An air piston in a small gripper needs a soft end stop for its opening stroke. It strikes 120 times a minute, with up to 220 N behind it, in greasy air at 5 to 60 °C.

Take heights from the piston's front face. A boss stands in the middle of that face: 10 mm across up to 0.6 mm, then 10.8 mm across up to 1 mm. At the end of the stroke the flat cylinder wall is 1.4 mm from the face, and the stop should just touch it there. The wall has a 7 mm hole in its centre for the rod.

The return stroke starts with the stop lying on the wall, and air must get under it at once. The stop has to stay on the piston without tools or adhesive. Room around it: 18 mm diameter. We fit 2,000 a year.

The stop must absorb knocks, resist grease and stretch over the boss, so it is a ring of TPU. It is injection moulded: all its steps open toward one face, and a simple two-plate mould releases it.

The ring is 15 mm across and 1.4 mm thick, so it reaches the wall exactly at the end of the stroke. At its back a lip 0.5 mm thick, with a 9.8 mm bore, sits in the 0.6 mm neck of the boss. It stretches 10% to pass the 10.8 mm head and then grips the 10 mm neck lightly. Above the lip the bore widens to 11.2 mm and clears the head.

Three vents, 1.2 mm wide and 0.4 mm deep, cross the front face and let the return air in. The remaining face is about 71 mm², so 220 N presses it with 3.1 MPa. If the ring ever gives 0.4 mm, the boss itself takes the load.

The model, in FreeCAD:

```python
"""Bumper."""

import FreeCAD as App
import Part
from FreeCAD import Vector

JAW_ANGLES = (90, 210, 330)
PISTON_STROKE = 3
BORE_TOP = 20
RECESS_DEPTH = 1.5
RING_T = 1
CAP_Z = RECESS_DEPTH + RING_T
CAP_H = 3.5
PISTON_GROOVE = (16.8, 2.4)
PISTON_Z = CAP_Z + CAP_H
PISTON_FOOT_H = 1.2
PISTON_LAND = 1.1
MAGNET_Z = PISTON_FOOT_H + 2 * PISTON_LAND + PISTON_GROOVE[1]
MAGNET_H = 2.5
MAGNET_GROOVE_W = MAGNET_H + 0.2
FRONT_Z = MAGNET_Z + MAGNET_GROOVE_W + PISTON_LAND
BOSS_D, BOSS_H, BARB_D, BARB_H = 10, 1, 10.8, 0.4  # the bumper snaps over it
BUMPER_D, BUMPER_T = 15, BORE_TOP - PISTON_STROKE - PISTON_Z - FRONT_Z
BUMPER_BORE, BUMPER_LIP = BOSS_D - 0.2, BOSS_H - BARB_H - 0.1
BUMPER_RECESS = BARB_D + 0.4
VENT_W, VENT_DEPTH = 1.2, 0.4  # let the air under its face when it lies on the wall

bumper = Part.makeCylinder(BUMPER_D / 2, BUMPER_T)
bumper = bumper.cut(Part.makeCylinder(BUMPER_BORE / 2, BUMPER_T))
bumper = bumper.cut(Part.makeCylinder(BUMPER_RECESS / 2, BUMPER_T - BUMPER_LIP, Vector(0, 0, BUMPER_LIP)))
for angle in JAW_ANGLES:
    vent = Part.makeBox(BUMPER_D, VENT_W, VENT_DEPTH, Vector(0, -VENT_W / 2, BUMPER_T - VENT_DEPTH))
    vent.rotate(Vector(0, 0, 0), Vector(0, 0, 1), angle)
    bumper = bumper.cut(vent)

result = bumper.removeSplitter()
Part.show(result)
```
